- Insulates the wires in one slot of a motor's armature from the steel core.
- Slot, measured from the shaft's axis: round bottom of 3.16 mm radius centred at 29 mm, flanks that spread by 11.25° to each side, roof at 40.5 mm with a 3 mm mouth.
- The core is 128 mm long, with a 1.5 mm insulating plate on each end.
- 36 enamelled wires of 1.18 mm are wound in under tension and bend sharply at both ends. A channel with 0.8 mm walls then closes the slot, its legs inside this part.
- 90 V DC; class F, 155 °C; dipped in varnish.
- 16 per motor, 48,000 a year.

At 90 V the danger is a wire cutting through at the slot's edge, more than the voltage itself. Aramid paper is tough, bears class F heat and takes up varnish.

A thickness of 0.25 mm costs little room: the developed width is about 33 mm, so it takes 8 mm² of a 116 mm² slot.

The liner is a plain U that follows the round bottom and both flanks up to the roof. It stays open at the mouth so the wires can enter, and the channel's legs then lap down inside it, which leaves no straight path from wire to steel.

It is 137 mm long. So it stands 3 mm out of the insulating plate at each end, where the wires turn and press hardest.

Each piece is a rectangle cut on a steel-rule die and folded over a hot former, which sets the bend so that the liner holds its shape in the slot.

CAD program (FreeCAD, mm):

```python
"""Slot liner."""

from math import cos, pi, sin, tan
import FreeCAD as App
import Part
from FreeCAD import Vector

CORE_L = 128
SLOTS = 16
TOOTH_W = 5
SLOT_ROOT = 29
SLOT_ROOF = 40.5
SLOT_R = SLOT_ROOT * sin(pi / SLOTS) - TOOTH_W / 2
LINER_T = 0.25
LINER_OUT = 3
INSULATOR_T = 1.5
SLOT_L = CORE_L + 2 * (INSULATOR_T + LINER_OUT)


def slot_flank(inset, top):
    """A slot's flank along its parallel tooth, from the round bottom outward; the slot lies along +x and is drawn in by inset."""
    radius, lean = SLOT_R - inset, pi / SLOTS
    x, y = SLOT_ROOT - radius * sin(lean), radius * cos(lean)
    return (x, y), (top, y + (top - x) * tan(lean))


def slot(inset, top):
    (x, y), (_, wide) = slot_flank(inset, top)
    z = -SLOT_L / 2
    sides = Part.makePolygon([Vector(x, -y, z), Vector(top, -wide, z), Vector(top, wide, z), Vector(x, y, z)])
    bottom = Part.Arc(Vector(x, y, z), Vector(SLOT_ROOT - SLOT_R + inset, 0, z), Vector(x, -y, z)).toShape()
    section = Part.Face(Part.Wire(sides.Edges + [bottom]))
    return section.extrude(Vector(0, 0, SLOT_L))


liner = slot(0, SLOT_ROOF).cut(slot(LINER_T, SLOT_ROOF))

result = liner
Part.show(result)
```
